Each rotor of our drone pulls 132 N upward on a motor housing that sits on the end of a 35 mm carbon arm tube. The housing has the upper half of a clamp; design the lower half. Distances run from the rotor axis back along the arm.

The tube ends at 44 mm. The upper half reaches to 85 mm, is 53 mm wide, and stops 0.5 mm above the tube's axis. Four M3 screws come down through it at 54 and 77 mm, 22 mm either side, and end 7 mm below the axis. At 59 mm an M3 x 12 screw must enter from straight below, into a tapped ring inside the tube (radius 11.5 to 16 mm), to keep the rotor upright. The housing's round wall has a 43 mm radius; stay clear of it.

Exposed to spray. Four per aircraft, 1,600 a year.

At 1,600 a year this is a small die casting in A380, powder-coated against the spray. The trough is cast to the tube's 17.5 mm radius with a 4 mm wall, and the ends are drafted.

Thrust tries to lift the housing about the clamp's outer end. The inner screw pair then pulls about 132 x 85 / 31 = 360 N, or 180 N a screw. The ears are 8 mm thick and tapped M3 right through, so each screw has 6.5 mm of thread, over twice its diameter.

The joint face lies 0.5 mm below the tube's axis. With the upper half this leaves 1 mm, so the screws close on the tube before the ears meet. The cap runs from 85 to 47 mm and clears the housing's wall by 4 mm.

A boss gives the upright screw a flat seat 24 mm from the axis. From there a 12 mm screw passes right into the ring. Its hole is close, 3.1 mm, because it sets the angle.

CAD program (CadQuery, mm):

```python
"""Clamp cap, drawn upside down: z points down from the tube's axis. The rotor axis is at x = 0, and the arm runs back along -x."""

import math
import cadquery as cq

CLOSE_HOLE = 3.1  # for the M3 screws that clock a tube
TUBE_D = 35
TUBE_START = 46
TUBE_END = 44
BARREL_SCREW_XS = (61, 89)
POD_DRAFT = 1.5
CLAMP_GAP = 0.5
CLAMP_END = -85
CLAMP_WALL = 4
CLAMP_HALF = 26.5
CAP_EAR = 8
CLAMP_SCREW_XS = (-54, -77)
CLAMP_SCREW_Y = 22
CLOCK_X, CLOCK_BOSS_D, CLOCK_BOSS_H = TUBE_START - BARREL_SCREW_XS[0] - TUBE_END, 10, 24  # a screw above and one below enter the nut ring and set the rotor upright


def tan(degrees):
    return math.tan(math.radians(degrees))


CLAMP_SCREWS = [(x, s * CLAMP_SCREW_Y) for x in CLAMP_SCREW_XS for s in (-1, 1)]
CAP_END = -TUBE_END - 3


def clamp_envelope(inner):
    """The drafted ends of a clamp half, from the open end to x = inner."""
    outline = cq.Sketch().rect(inner - CLAMP_END, 2 * CLAMP_HALF).vertices().fillet(4)
    return (
        cq.Workplane("XY", origin=((CLAMP_END + inner) / 2, 0, CLAMP_GAP))
        .placeSketch(outline)
        .extrude(TUBE_D, taper=POD_DRAFT + 0.5)
    )


def clamp_half(inner, ear):
    length = inner - CLAMP_END + 2
    boss = cq.Solid.makeCone(
        CLOCK_BOSS_D / 2 + CLOCK_BOSS_H * tan(2 * POD_DRAFT),
        CLOCK_BOSS_D / 2,
        CLOCK_BOSS_H,
        pnt=cq.Vector(CLOCK_X, 0, 0),
    )
    return (
        cq.Workplane("YZ", origin=(CLAMP_END - 1, 0, 0))
        .circle(TUBE_D / 2 + CLAMP_WALL)
        .extrude(length)
        .union(
            cq.Workplane("YZ", origin=(CLAMP_END - 1, 0, 0))
            .rect(2 * CLAMP_HALF + 2, 2 * (CLAMP_GAP + ear))
            .extrude(length)
        )
        .edges("|X")
        .filter(lambda e: abs(e.Center().y) < CLAMP_HALF)
        .fillet(1.5)
        .union(cq.Workplane(obj=boss))
        .intersect(clamp_envelope(inner))
    )


def trough():
    return cq.Workplane("YZ", origin=(CLAMP_END - 1, 0, 0)).circle(TUBE_D / 2).extrude(-CLAMP_END)


def cap_casting():
    return clamp_half(CAP_END, CAP_EAR).cut(trough())


screw_holes = cq.Workplane("XY").pushPoints(CLAMP_SCREWS).circle(3 / 2).extrude(2 * CAP_EAR)
clock_hole = cq.Workplane("XY").center(CLOCK_X, 0).circle(CLOSE_HOLE / 2).extrude(TUBE_D)

result = cap_casting().cut(screw_holes).cut(clock_hole)
```
